Design the middle gear of three in a nutrunner's offset head. It passes torque from a drive gear to an output gear, and keeps their sense of rotation the same.

- Output gear: 23 teeth, tip 25 mm, 20.29 mm away.
- Drive gear: 22 teeth, tip 24 mm, 19.79 mm away, 77 degrees round from the first.
- Both are module 1, 25 degrees, shift 0.1, with faces of 37 and 38 mm.
- The pocket is 39.3 mm long and 19.7 mm in diameter. A 0.5 mm shim, 13 × 19 mm, goes at each end.
- A full-complement needle bearing, 12 × 18 × 12 with a 15 kN static rating, starts at each end wall.

The output gear delivers 50 N m, both ways, for the last quarter turn of each bolt, at up to 222 rpm of the idler. Lubrication is grease. The shop can't grind tooth flanks. Quantity: 300 a year.

The centre distances fit 17 teeth with a shift of 0.2. The tip is cut back to 19.1 mm, so that the tooth tips keep a tough core after hardening and clear the pocket by 0.3 mm.

Each mesh pushes with 50 / 0.01042 = 4.8 kN. In the worse direction of turn the two forces add to 8.7 kN, 4.4 kN per journal, a static factor of 3.4 on the bearings. At the journal's root, 4.4 kN on a 6.65 mm lever bends the 11.98 mm section to about 170 MPa.

The face is 38 mm, which with both shims leaves 0.3 mm of end play. Gear and journals are one piece, 62 mm long, with 0.5 mm fillets at the shoulders.

16MnCr5 is turned, hobbed and carburised. Only the journals are ground, in one holding. With plain ends a chuck would have to grip the teeth or one journal, and the other journal would need a second holding. So each end has a 60 degree centre hole with a 2 mm pilot and a 4.25 mm mouth. It is 4.5 mm deep, and stops 7.5 mm short of the journal's root.

The model, in FreeCAD:

```python
"""Idler gear."""

import math
import FreeCAD as App
import Part
from FreeCAD import Vector


def polar(radius, angle):
    return Vector(radius * math.cos(math.radians(angle)), radius * math.sin(math.radians(angle)), 0)


LEAD = 0.3  # chamfer at the ends of the teeth
RUN = 0.02  # taken off a journal that runs on needles
PRESSURE_ANGLE = 25  # all teeth
GEAR_NEEDLES = (13, 19, 12)
FULL_NEEDLES = (12, 18, 12)  # full complement, 15 kN static: both ends of the idler
IDLER_TEETH = (1, 17, 0.2, 0.05)
IDLER_TIP = 19.1
GEAR_FACE = 38
JOURNAL_FILLET = 0.5
JOURNAL_CHAMFER = 0.5
CUP_DEPTH = GEAR_NEEDLES[2]
GEAR_END = GEAR_FACE / 2 + CUP_DEPTH
FULL_JOURNAL = FULL_NEEDLES[0] - RUN
CENTRE_PILOT, CENTRE_MOUTH, CENTRE_DEPTH = 2, 4.25, 4.5  # 60 degree centre holes, for grinding both journals in one holding
CENTRE_CONE = (CENTRE_MOUTH - CENTRE_PILOT) / 2 / math.tan(math.radians(30))


def turned():
    """The gear blank with its two journals, revolved from a half section in the XZ plane."""
    journal, tip, face = FULL_JOURNAL / 2, IDLER_TIP / 2, GEAR_FACE / 2
    fillet, chamfer = JOURNAL_FILLET, JOURNAL_CHAMFER
    middle = fillet * (1 - math.sqrt(0.5))
    rim = Part.makePolygon([
        Vector(journal + fillet, 0, -face),
        Vector(tip - LEAD, 0, -face),
        Vector(tip, 0, -face + LEAD),
        Vector(tip, 0, face - LEAD),
        Vector(tip - LEAD, 0, face),
        Vector(journal + fillet, 0, face),
    ])
    rear = Part.Arc(Vector(journal + fillet, 0, face),
                    Vector(journal + middle, 0, face + middle),
                    Vector(journal, 0, face + fillet)).toShape()
    shaft = Part.makePolygon([
        Vector(journal, 0, face + fillet),
        Vector(journal, 0, GEAR_END - chamfer),
        Vector(journal - chamfer, 0, GEAR_END),
        Vector(0, 0, GEAR_END),
        Vector(0, 0, -GEAR_END),
        Vector(journal - chamfer, 0, -GEAR_END),
        Vector(journal, 0, -GEAR_END + chamfer),
        Vector(journal, 0, -face - fillet),
    ])
    front = Part.Arc(Vector(journal, 0, -face - fillet),
                     Vector(journal + middle, 0, -face - middle),
                     Vector(journal + fillet, 0, -face)).toShape()
    section = Part.Face(Part.Wire(rim.Edges + [rear] + shaft.Edges + [front]))
    return section.revolve(Vector(0, 0, 0), Vector(0, 0, 1), 360)


def flank(teeth, inner, outer, count):
    """Points (radius, angle from the tooth's middle) on an involute flank."""
    module, number, shift, backlash = teeth
    pressure = math.radians(PRESSURE_ANGLE)
    base = module * number / 2 * math.cos(pressure)
    half = (math.pi / 2 + 2 * shift * math.tan(pressure) - backlash / module) / number + math.tan(pressure) - pressure
    inner = max(inner, base)
    radii = [inner + (outer - inner) * (k / (count - 1)) ** 1.5 for k in range(count)]
    return [(r, math.degrees(half - math.tan(math.acos(base / r)) + math.acos(base / r))) for r in radii]


def tooth_gaps(teeth, length):
    """What the hob cuts from a gear blank; a tooth stays on +x."""
    module, number, shift, _ = teeth
    root, step = module * (number / 2 - 1.25 + shift), 360 / number
    side = flank(teeth, root, module * (number / 2 + 1.1 + shift), 5)
    near_points = [polar(r, a) for r, a in side]
    far_points = [polar(r, step - a) for r, a in side]
    near, far = Part.BSplineCurve(), Part.BSplineCurve()
    near.interpolate(near_points)
    far.interpolate(far_points)
    bottom = Part.Arc(near_points[0], polar(root, step / 2), far_points[0])
    top = Part.makePolygon([near_points[-1], polar(side[-1][0] + module, step / 2), far_points[-1]])
    outline = Part.Wire([near.toShape()] + top.Edges + [far.toShape(), bottom.toShape()])
    outline.translate(Vector(0, 0, -length / 2))
    gap = Part.Face(outline).extrude(Vector(0, 0, length))
    return [gap.rotated(Vector(0, 0, 0), Vector(0, 0, 1), i * step) for i in range(number)]


gear = turned().cut(tooth_gaps(IDLER_TEETH, GEAR_FACE))
for end, inward in ((-GEAR_END, Vector(0, 0, 1)), (GEAR_END, Vector(0, 0, -1))):
    gear = gear.cut(Part.makeCylinder(CENTRE_PILOT / 2, CENTRE_DEPTH, Vector(0, 0, end), inward))
    gear = gear.cut(Part.makeCone(CENTRE_MOUTH / 2, CENTRE_PILOT / 2, CENTRE_CONE, Vector(0, 0, end), inward))

result = gear
Part.show(result)
```
